- Body of an engraver's laser head: it holds the diode's seat and gets rid of about 7 W.
- Datum: the laser axis, and the sink's lower face as height 0.
- From below: a round brass seat, 15.96 mm diameter and 25.5 mm long, stopped by an 18 mm flange. An M3 set screw locks it at height 20 mm, reached from the back.
- Back: a flat slide, 22 mm behind the axis, held by four M3 screws at ±8 mm, heights 10 and 38 mm. They reach in 5.6 mm.
- Top: a 40 mm fan with screws on a 32 mm square, blowing through the sink. They also hold a board above it.
- The diode's two thin wires leave upward from the seat and must get out to the right, under the fan.
- Front: space for a 30 mm wide label.
- Indoors, smoke and dust. 2,000 a year.

Fins, air ways and bore all run the same way as the air, so one extruded section makes nearly everything. I use 6063-T6, with the bore left small and finished to 16 mm, so that the seat fits closely and heat crosses well.

The block is 48 x 44 x 48 mm. Five 3.2 mm gaps, 12 mm deep, open each side, and two closed air ways pass before and behind the core. Together they have about 18,000 mm² of surface. With 25 W/m²K for moving air, 7 W warms it some 16 K; to be tested.

The back wall is 5 mm, for the slide's M3 threads; the front wall is 3 mm, less a 0.8 mm recess for the label. The four corners stay solid for the fan's threads. The set screw's thread is in the core, behind a 3.4 mm hole in the back wall. A 4 x 4 mm groove in the top, from the bore to the right side, lets the wires out.

The part in FreeCAD (millimetres):

```python
"""Heat sink."""

import FreeCAD as App
import Part
from FreeCAD import Vector

M3_HOLE = 3.4
LEAD_IN = 0.4
SINK_W = 48
SINK_T = 44
SINK_H = 48
SINK_BORE = 16
SINK_CORE = 24
FIN_GAP, FIN_PITCH, FIN_GAPS, SINK_WALL, SINK_BACK = 3.2, 5, 5, 3, 5
LABEL_W, LABEL_DEEP = 30, 0.8
SINK_SCREW_X, SINK_SCREW_Z, SINK_THREAD, WIRE_WAY = 8, (10, 38), 10, 4
SEAT_SCREW_Z = 20
FAN_PITCH = 32
DOWN = Vector(0, 0, -1)
INWARD = Vector(0, -1, 0)
SIDES = (-1, 1)


def square(width, depth=None):
    """The four points of a hole pattern."""
    return [(i * width / 2, j * (depth or width) / 2) for i in SIDES for j in SIDES]


SINK_SCREWS = [(i * SINK_SCREW_X, z) for i in SIDES for z in SINK_SCREW_Z]


def rounded_block(width, depth, radius, y=0):
    """A block of the sink's height with rounded upright edges, centred on (0, y)."""
    block = Part.makeBox(width, depth, SINK_H, Vector(-width / 2, y - depth / 2, 0))
    upright = [e for e in block.Edges if e.BoundBox.ZLength > SINK_H / 2]
    return block.makeFillet(radius, upright)


def fin_gap(side, y):
    """A gap between fins, open to the outside and round at the core."""
    r = FIN_GAP / 2
    outer = side * (SINK_W - SINK_CORE / 2)
    inner = side * SINK_CORE / 2
    centre = inner + side * r
    a, b = Vector(outer, y - r, 0), Vector(centre, y - r, 0)
    c, d = Vector(centre, y + r, 0), Vector(outer, y + r, 0)
    wire = Part.Wire([
        Part.LineSegment(a, b).toShape(),
        Part.Arc(b, Vector(inner, y, 0), c).toShape(),
        Part.LineSegment(c, d).toShape(),
        Part.LineSegment(d, a).toShape(),
    ])
    return Part.Face(wire).extrude(Vector(0, 0, SINK_H))


sink = rounded_block(SINK_W, SINK_T, 1.5)
sink = sink.cut(Part.makeBox(LABEL_W, 2 * LABEL_DEEP, SINK_H,
                             Vector(-LABEL_W / 2, -SINK_T / 2 - LABEL_DEEP, 0)))
for side in SIDES:
    for i in range(FIN_GAPS):
        sink = sink.cut(fin_gap(side, (i - (FIN_GAPS - 1) / 2) * FIN_PITCH))
for side, wall in ((-1, SINK_WALL), (1, SINK_BACK)):  # air ways
    sink = sink.cut(rounded_block(SINK_CORE, (SINK_T - SINK_CORE) / 2 - wall, 1,
                                  side * (SINK_CORE + SINK_T - 2 * wall) / 4))
sink = sink.cut(Part.makeCylinder(SINK_BORE / 2, SINK_H))
sink = sink.cut(Part.makeCone(SINK_BORE / 2 + LEAD_IN, SINK_BORE / 2, LEAD_IN))

for x, y in square(FAN_PITCH):
    top = Vector(x, y, SINK_H)
    sink = sink.cut(Part.makeCylinder(3 / 2, SINK_THREAD, top, DOWN))
    sink = sink.cut(Part.makeCylinder(2.5 / 2, SINK_THREAD + 3, top, DOWN))
for x, z in SINK_SCREWS:
    sink = sink.cut(Part.makeCylinder(3 / 2, SINK_BACK, Vector(x, SINK_T / 2, z), INWARD))

# set screw for the diode seat
seat_screw = Vector(0, SINK_T / 2, SEAT_SCREW_Z)
sink = sink.cut(Part.makeCylinder(M3_HOLE / 2, SINK_BACK, seat_screw, INWARD))
sink = sink.cut(Part.makeCylinder(3 / 2, SINK_T / 2, seat_screw, INWARD))

# way for the diode's lead
sink = sink.cut(Part.makeBox(SINK_W / 2, WIRE_WAY, WIRE_WAY,
                             Vector(0, -WIRE_WAY / 2, SINK_H - WIRE_WAY)))

result = sink.removeSplitter()
Part.show(result)
```
